- Braces the rear wall of a tow tractor, which carries a tall sensor mast, and closes the side of the backrest's pedestal. One stands on each side.
- x runs back, y out from the centre line, z up from the floor.
- Below: the side frame's top edge at z 168, y 385–395.
- Behind: the rear wall, x 1,473–1,488, ends at y 385 and z 889.
- Inside: the pedestal's front sheet has flanks at y 384 that end at x 1,372. Their edges must be covered.
- Load: a snag at the mast's boom puts 926 N fore or aft on each side at z 2,010.
- Indoors; clothing and hands brush past.
- 400 a year.

Bending at the foot decides this piece: 926 N × (2,010 − 168) = 1,706 N m. A flat S235 plate, 10 mm thick like the frame edge under it, stands edge-on to that load. At 124 mm deep it sees 1,706,000 / (10 × 124² / 6) = 67 MPa, even if the rear wall gives no help.

Its front edge at x 1,364 also covers the last 8 mm of the pedestal's flank. The rear edge is flush with the wall's back, and the top with the wall's top, so the wall can be welded to it over the upright's full height. The free top corner is rounded to 4 mm. The laser leaves the long free edges sharp, and hands brush past them, so all edges but the foot's are rounded to 1 mm after cutting, before the plate is coated. Both faces are rounded alike and there are no holes or folds, so one laser-cut shape serves both sides. The weld fills the 1 mm groove that this leaves at the wall's back.

The model, in CadQuery:

```python
"""Upright. x and z are the brief's; y is from the middle of the plate's thickness, which stands 390 out from the centre line."""

import cadquery as cq

FRAME_T = 10
SILL = 168
UPRIGHT_FRONT = 1364
UPRIGHT_TOP = 889
TAIL = 1488
EDGE_R = 1  # hands brush past the free edges

part = (
    cq.Workplane("XY", origin=(UPRIGHT_FRONT, 0, SILL))
    .box(TAIL - UPRIGHT_FRONT, FRAME_T, UPRIGHT_TOP - SILL, centered=(False, True, False))
    .edges("|Y and <X and >Z")
    .fillet(4)
)

# the foot stays square for its weld to the frame
part = (
    part.edges()
    .filter(lambda e: e.Center().z > SILL + 1 and (abs(e.Center().y) > 1 or e.Center().x > TAIL - 1))
    .fillet(EDGE_R)
)

result = part
```
